- Holds the guard over a 400 mm stone-cutting disc on the swinging plate that carries the saw motor.
- Datum: the spindle's axis. The plate's top is 92 mm above it, and the plate's edge is in line with the guard's back.
- A stiffening rib, 45 mm high, stands along the plate's front. Its rear face is 108 mm in front of the axis.
- The guard's back is 5 mm sheet, upright and square to the spindle, with a 235 mm radius. The bracket must not show beyond it.
- The guard weighs about 14 kg, centred some 50 mm out from its back. Allow five times its weight for vibration.
- It must be removable. Spray and grit all round.
- 12 a year.

Five times 14 kg on a 50 mm lever is about 35 N·m, trying to bend the bracket sideways. An upright plate of 12 mm S235, welded along 258 mm of the saw plate, sees about 6 MPa from that. The thickness therefore serves vibration more than strength.

The plate is laser cut. It stands on the saw plate at 92 mm and rises to 190 mm above the spindle. Its front edge butts against the rib, which locates it for welding. The rear edge slopes, giving a longer foot than top. Its upper corners stay within a 220 mm radius, hidden behind the guard.

Two 9 mm holes for M8 screws lie 165 mm above the spindle and 140 mm apart. Once the disc and its flanges are off, the guard comes off with two screws, and it cannot turn about either.

The model, in FreeCAD:

```python
"""Hood bracket, drawn lying down: Z runs along the spindle's axis toward the guard, X to the front and Y up.

The guard's back bears on the face at Z = 12.
"""

import FreeCAD as App
import Part
from FreeCAD import Vector

SIDES = (-1, 1)

PLATE = 12
SPINDLE_Y = -190
SAW_MOTOR_H = 80
ROCKER_Y = (-310, 138)
HOOD_BOLTS = [Vector(s * 70, 165, -PLATE) for s in SIDES]


def outline(*points):
    """A polygon of (x, y)."""
    corners = [Vector(x, y, 0) for x, y in points]
    return Part.Face(Part.makePolygon(corners + corners[:1]))


def drill(shape, pattern, d, depth=45):
    """Holes under a pattern of screw heads."""
    return shape.cut([Part.makeCylinder(d / 2, depth, p) for p in pattern])


low, edge = SAW_MOTOR_H + PLATE, SPINDLE_Y - ROCKER_Y[0] - PLATE
bracket = outline((-150, low), (edge, low), (edge, 190), (-100, 190)).extrude(Vector(0, 0, PLATE))
top_corners = [e for e in bracket.Edges if e.BoundBox.ZLength > PLATE / 2 and e.CenterOfMass.y > 189]
bracket = bracket.makeFillet(15, top_corners)
bracket = drill(bracket, HOOD_BOLTS, 9)

result = bracket
Part.show(result)
```
